The solder side of a servo's control board faces a moulded nylon floor only 1.0 mm thick. Servos get bolted over aluminium and carbon chassis, and a floor may crack. I want a second electrical barrier on the inside of that floor.

The floor is 36.6 x 17.3 mm, with a 0.3 radius where it meets the walls. In each corner a block rises; its faces start 14.5 from the middle along the length and 4.45 from the middle across the width. The lowest live or metal part, the motor's rear boss, hangs 0.8 above the floor. The barrier must stay put under vibration and go in by hand without trimming, 20,000 times a year.

With 0.8 of height to spare, the barrier has to be a sheet. Self-adhesive PET, 0.25 thick, insulates, leaves 0.55 under the motor's boss, and needs no fixings.

The corner blocks rule out a rectangle of full size, so the outline is a cross: a body of 28.0 x 16.2 with arms that reach 35.6 overall and are 7.9 wide. That leaves about 0.5 to every wall and block. The film therefore lies flat inside the 0.3 floor radius and tolerates being placed by hand.

All corners are rounded to 1.0, which suits a steel-rule die and gives the adhesive no sharp point to lift from. The block tops stay uncovered.

The part in build123d (millimetres):

```python
"""Insulating film."""

from build123d import *

SCREW_X, SCREW_Y = 17.6, 7.55
BOTTOM_FLOOR = 1.0
RECESS_R = 2.1
LEDGE_R = RECESS_R + BOTTOM_FLOOR  # from a case screw's axis to the faces of the corner block that covers its head's recess
FILM_L, FILM_W, FILM_T, FILM_R, FILM_GAP = 35.6, 16.2, 0.25, 1.0, 0.5


def film_corners():
    """A cross that lies between the floor's four corner blocks."""
    x, y = SCREW_X - LEDGE_R - FILM_GAP, SCREW_Y - LEDGE_R - FILM_GAP
    half = [(-x, -FILM_W / 2), (x, -FILM_W / 2), (x, -y), (FILM_L / 2, -y), (FILM_L / 2, y), (x, y)]
    return half + [(-u, -v) for u, v in half]


with BuildPart() as film:
    with BuildSketch() as cross:
        Polygon(*film_corners(), align=None)
        fillet(cross.vertices(), FILM_R)
    extrude(amount=FILM_T)

result = film.part
```
